We hang a bar-shaped air manifold under a rail of a robot gripper, at two points, and need a spacer for each: 80 a year.

The rail's underside has a channel 27 mm wide and 1.6 mm deep, and the spacer stands on the channel's floor. The manifold's flat top has to hang 5 mm below the rail's underside. An M6 screw comes down through rail and spacer into a nut in the manifold's top slot, and is tightened to 6 N m. The slot's mouth is 8.2 mm wide and runs right across under the spacer. The manifold is 6063 aluminium and weighs 2.5 kg with its fittings. The robot stops at 2 m/s², indoors.

The weight is trivial; the screw's pull of about 5 kN is what counts, because the slot takes away the middle of the seat.

I make the spacer from 15.875 mm 6061 bar. After a 0.3 mm chamfer its end face still lands 3.5 mm wide on each side of the slot, about 64 mm² in all. That gives 78 MPa, and 6063-T6 yields at about 170 MPa. A 10 mm spacer would have only 0.6 mm of land on each side and would crush the slot's edges.

The length is 5 + 1.6 = 6.6 mm, and a 6.6 mm bore clears the screw. The piece is drilled, parted off and then faced, so that both spacers of a gripper come out equally long and the manifold hangs level.

The part in build123d (millimetres):

```python
"""Spacer."""

from build123d import *

CLEAR = {4: 4.5, 5: 5.5, 6: 6.6, 8: 9.0, 10: 11.0, 12: 13.0}
FRAME_Z = 256
RAIL = 40
CHANNEL_DEEP = 1.6
FLOOR = RAIL / 2 - CHANNEL_DEEP
MANIFOLD_TOP = FRAME_Z - 25
SPACER_D = 15.875
SPACER_H = FRAME_Z - FLOOR - MANIFOLD_TOP
UP = (Align.CENTER, Align.CENTER, Align.MIN)

with BuildPart() as spacer:
    Cylinder(SPACER_D / 2, SPACER_H, align=UP)
    chamfer(spacer.edges().filter_by(GeomType.CIRCLE), 0.3)
    Hole(CLEAR[6] / 2)

result = spacer.part
```
